In a pool cleaner, the outlet of a pulsing silicone tube, 45 Shore A, is pushed over a plastic pipe. It must not creep off. Sizes in mm, stations s up the pipe.

- Pipe: radius 14.25, with a barb of radius 14.85 at s 135 to 136.5 under the silicone.
- Silicone end: free bore radius 13.75. Outside, a groove of radius 16.05 from s 139 to 144; above it radius 16.35, tapering to 15.6.
- The part comes down the pipe from above, over stops of radius 15.6, after the silicone is on.
- Surge along the pipe: about 100 N, several times a second.
- The owner changes the silicone by hand, without tools.
- The assembly leaves through a bore of radius 18.5.
- Chlorinated water; 50,000 a year.

A plain closed ring does this without a screw or a clip. Its bore has a radius of 16 mm, which clears the pipe's stops by 0.4 mm.

On the pipe, the stretched silicone would be 2.23 mm thick in the groove. The ring leaves it 1.75 mm, a squeeze of 22%. It sits just behind the barb, so the silicone can't slide off without being squeezed further.

The ring is 4.8 mm long and drops into the 5 mm groove, which keeps it in place. Both ends of the bore open by 0.4 mm, so it slides over the silicone and can go on either way round.

The outer radius of 17.6 mm passes the 18.5 mm bore, and leaves a wall of 1.6 mm. It is injection moulded in PP, which stands chlorinated water.

The part in CadQuery (millimetres):

```python
"""Retaining ring, with its middle at the origin: z = 0 is s 141.5, and z runs up the pipe. It comes down the pipe last, over the silicone's tapered end, and never passes the barb."""

import cadquery as cq

RETAINER_R, RETAINER_S = (16, 17.6), (139, 144)

(bore, outside), half = RETAINER_R, (RETAINER_S[1] - RETAINER_S[0]) / 2 - 0.1
upper = [(bore, 0), (bore + 0.03, half - 0.6), (bore + 0.4, half), (outside - 0.05, half), (outside, 0)]
ring = (
    cq.Workplane("XZ")
    .polyline([*upper, *[(r, -z) for r, z in upper[-2:0:-1]]])
    .close()
    .revolve(360, (0, 0), (0, 1))
)

result = ring
```
